Electrics stand in a cabinet on top of a vehicle. The cabinet's shell has no bottom, and this part closes it. Datum: the vehicle's middle, with X toward the cabinet.

1. It lies on a level frame of 30 mm tubes. Two run along X at Y ±215, with M6 threads at X 310 and 350 in each.
2. The same four screws clamp the foot of an upright plate that carries the electrics, so the floor must be flat there.
3. A rail's upright face stands at X 258.2.
4. The shell's inner faces are at X 423 and Y ±298, with corners of radius 48. The shell is lowered over the floor 4 mm nearer the middle, and then slid outward.
5. A cable rises at X 300, Y −110, through a rubber grommet made for a 25 mm hole in 2 mm sheet.
6. Splashes from below are possible. 1,000 a year.

The grommet's groove calls for 2 mm sheet, and that is stiff enough for a floor that lies on tubes and carries no unit directly. It is a flat blank of DC01, laser-cut and powder coated. There are no bends, so the upright plate's foot seats on it squarely.

The outline comes from how the shell arrives. During lowering its end wall is at X 419, so the floor stops at X 417 and keeps 2 mm. Once the shell has slid outward, a 6 mm gap remains there. The sides end at Y ±297, 1 mm from the shell, and the corners have a 47 mm radius. The inner edge, at X 259.2, stays 1 mm off the rail.

Four 6.6 mm holes take the M6 screws, and one 25 mm hole takes the grommet.

The model, in build123d:

```python
"""Cabinet floor."""

import math
from build123d import *

TRUNK_WAY = (300, -110)
PLATE = 8
TOP_L = 850
TOP_W = 600
TOP_R = 50
SKIN = 2
LANE = 253
TUBE_Y = 215
COATS = 0.2  # room for the powder on two faces
RAIL_X = LANE + SKIN + COATS
RAIL_T = 3
HOOD_SLIDE = 4
GROMMET_HOLE = 25
FLOOR_SCREWS = [(x, y) for x in (310, 350) for y in (-TUBE_Y, TUBE_Y)]
CLEAR = {3: 3.4, 4: 4.5, 5: 5.5, 6: 6.6, 8: 9, 10: 11}  # ISO 273 medium


def outline(points):
    """A sketch through corners (x, y) or (x, y, radius)."""
    marks = []
    for k, (x, y, *r) in enumerate(points):
        at = Vector(x, y)
        if not any(r):
            marks.append((at, None, at))
            continue
        back, on = ((Vector(*points[i % len(points)][:2]) - at).normalized() for i in (k - 1, k + 1))
        half = math.acos(back.dot(on)) / 2
        leg = r[0] / math.tan(half)
        marks.append((at + back * leg, at + (back + on).normalized() * (r[0] / math.sin(half) - r[0]), at + on * leg))
    with BuildSketch() as sketch:
        with BuildLine():
            for (_, _, last), (start, middle, end) in zip(marks[-1:] + marks, marks):
                Line(last, start)
                if middle is not None:
                    ThreePointArc(start, middle, end)
        make_face()
    face = sketch.face()
    return face if face.normal_at().Z > 0 else -face


def holes(d, places, plane=Plane.XY):
    """Through holes square to a plane."""
    with Locations(*[plane.location * Pos(u, v) for u, v in places]):
        Hole(d / 2)


def plate(points, t=PLATE, drilled=()):
    with BuildPart() as part:
        extrude(outline(points), amount=t)
        for d, places in drilled:
            holes(d, places)
    return part.part


def cabinet_floor(rail_x, *drilled):
    less = SKIN + 1
    start, x, y = rail_x + RAIL_T + 1, TOP_L / 2 - less - HOOD_SLIDE - 1, TOP_W / 2 - less
    return plate([(start, -y), (x, -y, TOP_R - less), (x, y, TOP_R - less), (start, y)], SKIN, [(CLEAR[6], FLOOR_SCREWS), *drilled])


result = cabinet_floor(RAIL_X, (GROMMET_HOLE, [TRUNK_WAY]))
```
